The aluminium lid of a servo steadies the free ends of two gear pins. It must go on and come off by hand, yet hold the pins closely, since their lean becomes tooth wear.

Datum: the lid's inner ceiling, z up into the lid.

- Hole in the lid: 3.50 diameter, 1.6 deep, blind.
- Pin: 2.01 diameter, hardened, its end at z 1.4 with a chamfer of 0.2.
- The gear on the pin ends at z -0.3 and may rise by 0.1. It must then rub on the bush, not on the lid.
- Side load up to 190 N at stall, reversing.
- Greased; the lid is taken off for repairs.
- Two a servo, 40,000 a year.

Steel pins and a gear face rub here, so the bush is brass, turned, drilled and reamed in one holding.

It is 3.52 outside, 0.02 tight in the lid, and stays there when the lid is lifted. The press closes the bore by about 0.01, so it is reamed to 2.03 and ends near 2.02. That leaves 0.01 on the pin: a push fit by hand.

The length is 1.8. The bush bottoms in its hole and stands 0.2 below the ceiling, where it stops the gear after 0.1 of rise. The pin enters by 1.6 and bears on 1.4 of it, short of its chamfer, so 190 N presses with 190 / (2.01 x 1.4) = 68 MPa, which brass bears. Chamfers of 0.2 on the outer edges lead it into the hole from either end.

The part in build123d (millimetres):

```python
"""Pin bush. Origin: the middle of its lower end, 0.2 below the lid's ceiling; z up into the lid."""

from build123d import *

EDGE = 0.1
PRESS = 0.02
LIGHT_PRESS = 0.01
DECK_BUSH_BORE = 2
PIN_PLAY = 0.02
PIN_D = DECK_BUSH_BORE + LIGHT_PRESS
TOP_BUSH_BORE = PIN_D + PIN_PLAY  # pressed into the lid, the bush closes to a push fit on its pin
BUSH_D = 3.5
BUSH_L = 1.8
BASE = (Align.CENTER, Align.CENTER, Align.MIN)

with BuildPart() as bush:
    Cylinder((BUSH_D + PRESS) / 2, BUSH_L, align=BASE)
    chamfer(bush.edges().filter_by(GeomType.CIRCLE), 2 * EDGE)
    Hole(TOP_BUSH_BORE / 2)

result = bush.part
```
